A screen of hanging rods sorts stones from soil behind a tiller's rotor. You design the beam that they hang from, 300 a year.

The rods are 12 mm thick and 260 long, with 18 mm heads on top. No stone over 25 mm may pass between them, or between the last rod and the side plates, which stand 725 mm either side of the middle. Rods break, and must lift out upwards.

Clamp strips lie over the heads. M8 wing screws hold them down at 155, 496 and 651 mm either side of the middle, and need threads in the beam, which can be reached only from outside.

At rest the beam's ends lie on two 8 mm plates, which reach from 717 to 725. Arms, levers and hinge tubes are welded to it. The rods and a hinged board hang about 20 kg on it. A jammed stone swings the whole screen back against rubber. It lives in wet soil.

A square tube, 40 × 40 × 4 in mild steel S235, resists both the hanging weight and the twist from pushed rods. It also has flat faces for everything welded to it. It is sawn and drilled, without tooling.

Forty-six holes of 12.5 mm go through both walls at 31 mm pitch. The two walls guide each rod and keep it upright. The gaps between rods are 19 mm, or 25 at worst where two lean apart in their holes, and the last rod stands 21.5 mm from the side plate.

Six 11 mm holes in the top wall alone take blind rivet nuts, which are set from outside. Each falls midway between two rods and leaves 3.75 mm of steel to either hole. The rods' heads are only 13 mm apart there, so the nuts must be the kind with a reduced head, 12 mm across; a common flat head is wider and would foul them.

The beam is 1,444 mm long. Its ends overlap the two supporting plates by 5 mm and stay 3 mm clear of the side plates, so that it swings freely. It is powder coated after welding.

The part in FreeCAD (millimetres):

```python
"""Holder.

The beam stands on end: z runs along it from one end, so its middle is at
z = 722, and its top wall faces +y.
"""

import FreeCAD as App
import Part
from FreeCAD import Vector

HALF = 725
HOLDER_SIZE = 40
HOLDER_WALL = 4
HOLDER_HALF = HALF - 3
RODS = 46
ROD_PITCH = 31
ROD_HOLE = 12.5
ROD_Y = [(i - (RODS - 1) / 2) * ROD_PITCH for i in range(RODS)]
WING_Y = [n * ROD_PITCH for n in (-21, -16, -5, 5, 16, 21)]
RIVET_NUT_D = 11


def rounded_bar(size, radius):
    bar = Part.makeBox(size, size, 2 * HOLDER_HALF, Vector(-size / 2, -size / 2, 0))
    upright = [e for e in bar.Edges if e.BoundBox.ZLength > HOLDER_HALF]
    return bar.makeFillet(radius, upright)


beam = rounded_bar(HOLDER_SIZE, 2 * HOLDER_WALL).cut(
    rounded_bar(HOLDER_SIZE - 2 * HOLDER_WALL, HOLDER_WALL)
)

rod_holes = [
    Part.makeCylinder(
        ROD_HOLE / 2,
        2 * HOLDER_SIZE,
        Vector(0, -HOLDER_SIZE, HOLDER_HALF + y),
        Vector(0, 1, 0),
    )
    for y in ROD_Y
]

rivet_nut_holes = [
    Part.makeCylinder(
        RIVET_NUT_D / 2,
        20,
        Vector(0, HOLDER_SIZE / 2 - 10, HOLDER_HALF + y),
        Vector(0, 1, 0),
    )
    for y in WING_Y
]

result = beam.cut(rod_holes + rivet_nut_holes)
Part.show(result)
```
